A hand lever tightens steel strap stroke by stroke, and this wheel takes the lever's push from one pawl and is held on the return by one of two others, set half a tooth apart. It turns with a hexagonal shaft, 15.9 mm across flats, in a fork 12 mm wide; the pawls pivot 28.5 mm from the shaft's axis, 34 degrees round from the tooth face they push, or 24 for one holding pawl, with hubs of 5 mm radius and noses rounded to 1.23 mm, and each holding pawl is 5.8 mm wide. The lever swings 70 degrees, of which 5 at each end are overtravel, the strap pulls back with 128 Nm at a radius of 16 mm and may slip by at most 3 mm, and 2,000 wheels a year are needed for dusty, damp yards.

Slip and stroke set the number of teeth. With 18 teeth the pitch is 20 degrees, so the useful 60 degrees feed exactly three. Pawls half a tooth apart let the strap slip by at most 16 x 10 x pi / 180 = 2.8 mm.

The wheel is turned from 42CrMo4, its teeth are milled, and it is hardened to 50 HRC, tough enough for the knocks of the pawls. At 36 mm across it clears the pawl hubs by 5.5 mm, and at 11.6 mm wide it runs freely in the fork.

The tooth faces are radial. Their push passes at least 7 mm inside the pawl's pivot, so load draws the pawl in. Roots of 1.25 mm radius fit the noses and avoid a sharp notch.

One holding pawl carries 128,000 / 16.3 = 7.9 kN. At the foot of its face the tooth is 2.2 mm thick, so the 5.8 mm under the pawl alone would see 620 MPa in shear; this needs a test. A 16 mm through hexagon drives the shaft.

The part in CadQuery (millimetres):

```python
"""Ratchet wheel."""

from math import asin, atan2, cos, degrees, dist, radians, sin, sqrt
import cadquery as cq

END_PLAY = 0.2
DRIVE_HEX = 16
TEETH, RATCHET_R, ROOT_R, ROOT_FILLET, LAND = 18, 18, 16.3, 1.25, 2
FORK_W = 12
PAWL_HALF = 17


def turned(point, angle, origin=(0, 0)):
    """A point given about origin, turned anticlockwise."""
    c, s = cos(radians(angle)), sin(radians(angle))
    return origin[0] + point[0] * c - point[1] * s, origin[1] + point[0] * s + point[1] * c


TOOTH = 360 / TEETH


def hexagon_corners(flats):
    return [turned((0, flats / sqrt(3)), 60 * k) for k in range(6)]


def tooth_root(angle):
    """Centre of the round root before the ratchet tooth whose face stands at this angle from the lever."""
    return turned((ROOT_FILLET, ROOT_R), angle)


def ratchet_outline():
    """The closed plan of the teeth: radial face, land, sloping back and round root."""
    faces = [PAWL_HALF + k * TOOTH for k in range(TEETH)]
    outline = cq.Workplane("XY").moveTo(*turned((0, ROOT_R), faces[0]))
    for a in faces:
        heel = turned((0, RATCHET_R), a + LAND)
        root = tooth_root(a + TOOTH)
        # the back of the tooth runs tangent into the next root
        way = degrees(atan2(root[1] - heel[1], root[0] - heel[0]) + asin(ROOT_FILLET / dist(heel, root)))
        outline = (
            outline.lineTo(*turned((0, RATCHET_R), a))
            .lineTo(*heel)
            .lineTo(*turned((0, ROOT_FILLET), way, root))
            .tangentArcPoint(turned((0, ROOT_R), a + TOOTH), relative=False)
        )
    return outline.close()


RATCHET_W = FORK_W - 2 * END_PLAY

drive = cq.Workplane("XY").polyline(hexagon_corners(DRIVE_HEX)).close().extrude(RATCHET_W)
ratchet = ratchet_outline().extrude(RATCHET_W).cut(drive)

result = ratchet
```
